This servo gear wheel turns above a fixed post that stands on its own axis. Heights are from the wheel's lower face.

- Driving pinion: 13 teeth, module 0.3, 20°, shift +0.4, centre distance 9.0 mm, teeth from -0.2 to 1.4. Ratio about 3.6:1.
- The post is Ø7 and ends at 3.1.
- The wheel is fixed to a pinion whose lower end runs on the post's top. From 3.1 to 4.6 that pinion has ten teeth of module 0.4 (20°, shift +0.4), ground to Ø4.5 over the tips. Its bore has 0.02 mm of play on a pin, which must not be squeezed away.
- Above 1.4, another pinion turns 5.8 mm from the axis. Another wheel passes overhead at 6.1.
- 0.44 N m at stall; about 1,400 rpm unloaded, in grease.
- Quantity: 1,500 a year.

The teeth must lie low while the pinion starts above the post, so the wheel becomes a hat. A toothed brim 1.2 mm thick meets the driving pinion, and a sleeve of Ø9 rises round the post to a crown 1.3 mm thick at the top. The sleeve's 7.5 mm bore clears the post by 0.25 mm all round, and the crown clears its top by 0.2 mm.

The 9.0 mm centre distance gives 47 teeth, shifted by -0.4 to suit the pinion. At stall they carry 440 / 7.05 = 62 N.

Ten keyways in the crown's 4 mm bore grip the pinion's own teeth. Their floors are 0.02 mm tight on its tips, so the pinion still turns freely on its pin.

It is turned from 16MnCr5 in two set-ups, broached, hobbed and case-hardened, with the keyways left soft and tough.

The part in build123d (millimetres):

```python
"""Second wheel."""

from collections import namedtuple
from math import acos, cos, degrees, radians, sin, tan
from build123d import *

Teeth = namedtuple("Teeth", "module count shift angle backlash")
WHEEL2_TEETH = Teeth(0.3, 47, -0.4, 20, 0.015)
PINION2_TEETH = Teeth(0.4, 10, 0.4, 20, 0.02)
WHEEL2_T = 1.2
GAP = 0.2
PRESS = 0.02
EDGE = 0.1
HAT_D, HAT_BORE, HAT_H, CROWN_T = 9, 7.5, 4.6, 1.3
Pin = namedtuple("Pin", "d length")
POST_PIN = Pin(2, 9.8)
Stub = namedtuple("Stub", "teeth d length bore pin edge")  # edge: the chamfer at the pinion's other end
STUB2 = Stub(PINION2_TEETH, 4.5, CROWN_T + GAP, 4, POST_PIN, EDGE)


def tip_radius(teeth):
    return teeth.module * (teeth.count / 2 + 1 + teeth.shift)


def root_radius(teeth):
    return teeth.module * (teeth.count / 2 - 1.25 + teeth.shift)


def half_tooth(teeth, radius):
    """Half the angle that an involute tooth fills at that radius."""
    pressure, pitch = radians(teeth.angle), teeth.module * teeth.count / 2
    thick = teeth.module * (radians(90) + 2 * teeth.shift * tan(pressure)) - teeth.backlash
    there = acos(min(1, pitch * cos(pressure) / radius))
    return degrees(thick / (2 * pitch) + tan(pressure) - pressure - tan(there) + there)


def polar(radius, angle):
    return radius * cos(radians(angle)), radius * sin(radians(angle))


def tooth_gaps(teeth):
    """All the gaps of a gear whose first tooth points along +x: involute flanks on a round root."""
    root, rim, middle = root_radius(teeth), tip_radius(teeth) + 0.02, 180 / teeth.count
    start = max(root + teeth.module / 4, teeth.module * teeth.count / 2 * cos(radians(teeth.angle)))
    radii = [start + (rim - start) * (k / 4) ** 1.5 for k in range(5)]
    left, right = ([polar(r, middle + side * (middle - half_tooth(teeth, r))) for r in radii] for side in (1, -1))
    with BuildSketch() as gap:
        with BuildLine():
            Spline(*right)
            ThreePointArc(right[-1], polar(rim, middle), left[-1])
            Spline(*left[::-1])
            ThreePointArc(left[0], polar(root, middle), right[0])
        make_face()
    with BuildSketch() as gaps:
        with PolarLocations(0, teeth.count):
            add(gap.sketch)
    return gaps.sketch


def keyway_corners(stub):
    """Foot and head of the keyway for a tooth of the stub, each as radius and half angle."""
    return [(radius, half_tooth(stub.teeth, radius)) for radius in (stub.bore / 2, (stub.d - PRESS) / 2)]


def socket(stub):
    """A wheel's bore with its keyways: straight flanks grip the stub's teeth, and round floors centre it on their ground tips."""
    (inner, foot), (outer, head) = keyway_corners(stub)
    with BuildSketch() as keyway:
        with BuildLine():
            Polyline(polar(outer, head), polar(inner, foot), polar(inner, -foot), polar(outer, -head))
            RadiusArc(polar(outer, head), polar(outer, -head), outer)
        make_face()
    with BuildSketch() as sketch:
        Circle(inner)
        with PolarLocations(0, stub.teeth.count):
            add(keyway.sketch)
    return sketch.sketch


def section(points):
    """Half section (radius, height) of a turned piece, to be revolved about z."""
    with BuildSketch(Plane.XZ) as sketch:
        Polygon(*points, align=None)
    return sketch.sketch


def broken(points):
    """The same section with a chamfer at each corner (radius, height, size) that gives one."""
    out = []
    for before, corner, after in zip(points[-1:] + points, points, points[1:] + points[:1]):
        here = Vector(*corner[:2])
        spots = [here + (Vector(*other[:2]) - here).normalized() * corner[2] for other in (before, after)] if len(corner) > 2 else [here]
        out += [(spot.X, spot.Y) for spot in spots]
    return out


def hat_section():
    rim, crown = tip_radius(WHEEL2_TEETH), HAT_H - CROWN_T
    return broken([(STUB2.bore / 2, crown), (HAT_BORE / 2, crown), (HAT_BORE / 2, 0, EDGE), (rim, 0, EDGE), (rim, WHEEL2_T, EDGE),
                   (HAT_D / 2, WHEEL2_T), (HAT_D / 2, HAT_H, EDGE), (STUB2.bore / 2, HAT_H, EDGE)])


half_section = hat_section()
teeth = WHEEL2_TEETH
width = WHEEL2_T
stub = STUB2

with BuildPart() as gear:
    revolve(section(half_section), Axis.Z)
    extrude(tooth_gaps(teeth), amount=width, dir=(0, 0, 1), mode=Mode.SUBTRACT)
    if stub:
        extrude(socket(stub), amount=max(z for _, z in half_section), dir=(0, 0, 1), mode=Mode.SUBTRACT)

result = gear.part
```
